- The visible top of a hatch that slides inside a centrifuge's lid. It turns a bare plate into a closed, wipeable body.
- Datum: the middle of the hatch plate's upper face; y to the rear, z up.
- Hatch plate: 304 stainless steel, 244 × 256 mm, 3 mm thick.
- Rack for the drive: on the plate, its inner side at x −93.
- Rubber buffers stop the plate at both ends, at y ±128, and stand 5 mm higher than its upper face. They must touch the plate only.
- Lid's skin: an opening 170 mm wide, from y −112 to 113, above the hatch. No gap may show in it when shut. Free height under the skin: 27 mm.
- Sight port: a sleeve at y 32, 33 mm across with a bore of 25, its top at z 22.9. It must be held down; its window goes in from above.
- No load but wiping. White, like the lid.
- 200 a year.

I fold a shallow box from 1.5 mm sheet, open below, and weld it to the plate in short stitches. It is 304 like the plate, so the joint doesn't rust in moist air. It is coated white afterwards, with the plate masked and the port sleeve's bore plugged.

The box is 180 mm wide, so its sides hide 5 mm behind each edge of the skin's opening and still clear the rack by 3 mm. It is 252 mm long, which covers the opening's length. Its ends stand 2 mm back from the plate's, so the buffers meet the plate and never dent the thin sheet.

At 24.5 mm high its top lies on the port sleeve and shuts it in against the plate, with no screws. A 25 mm hole over the sleeve's bore lets the window in.

The side flanges close the corners to a gap of 0.2 mm, but only below the bends. Above that, folding alone leaves a notch of 3.1 mm each way at each corner that opens into the hollow, and no coating bridges it. So I weld all four corners shut over their full height and grind them flush before the box goes on the plate. The foot is open too, by a hairline between the stitches. After coating I seal it with a bead of silicone all round, only 1 mm wide, so that the buffers still touch only the plate. The model shows the corner welds, but not the coating and this bead. Inside it stays hollow, since nothing loads it.

The part in CadQuery (millimetres):

```python
"""Hatch pan. Its origin lies on its top face, 24.46 above the hatch plate's upper face; z points up."""

import cadquery as cq

T1 = 1.52
T3 = 3.04
BEND = 1.6  # inside bend radius
PIVOT_R = 142
HATCH_Y = 110
HATCH_H = 27.5
PAN_HALF = (90, 126)
PORT_D = 25

PORT_Y = PIVOT_R - HATCH_Y

x, y = PAN_HALF
height = HATCH_H - T3
k = T1 + BEND
foot = cq.Workplane("XY", origin=(0, 0, -height))
upright = (True, True, False)

# the inside of the side bends and of the end bends; each stops where the corner welds begin
sides = foot.box(2 * (x - T1), 2 * (y - k), height - T1, centered=upright).edges("|Y and >Z").fillet(BEND)
ends = foot.box(2 * (x - k), 2 * (y - T1), height - T1, centered=upright).edges("|X and >Z").fillet(BEND)

# corners ground flush before the box goes on the plate; silicone seals the foot after coating
result = (
    foot.box(2 * x, 2 * y, height, centered=upright)
    .faces(">Z")
    .edges()
    .fillet(k)
    .cut(foot.box(2 * (x - T1), 2 * (y - T1), height - k, centered=upright))
    .cut(sides)
    .cut(ends)
    .faces(">Z")
    .workplane(origin=(0, PORT_Y, 0))
    .hole(PORT_D)
)
```
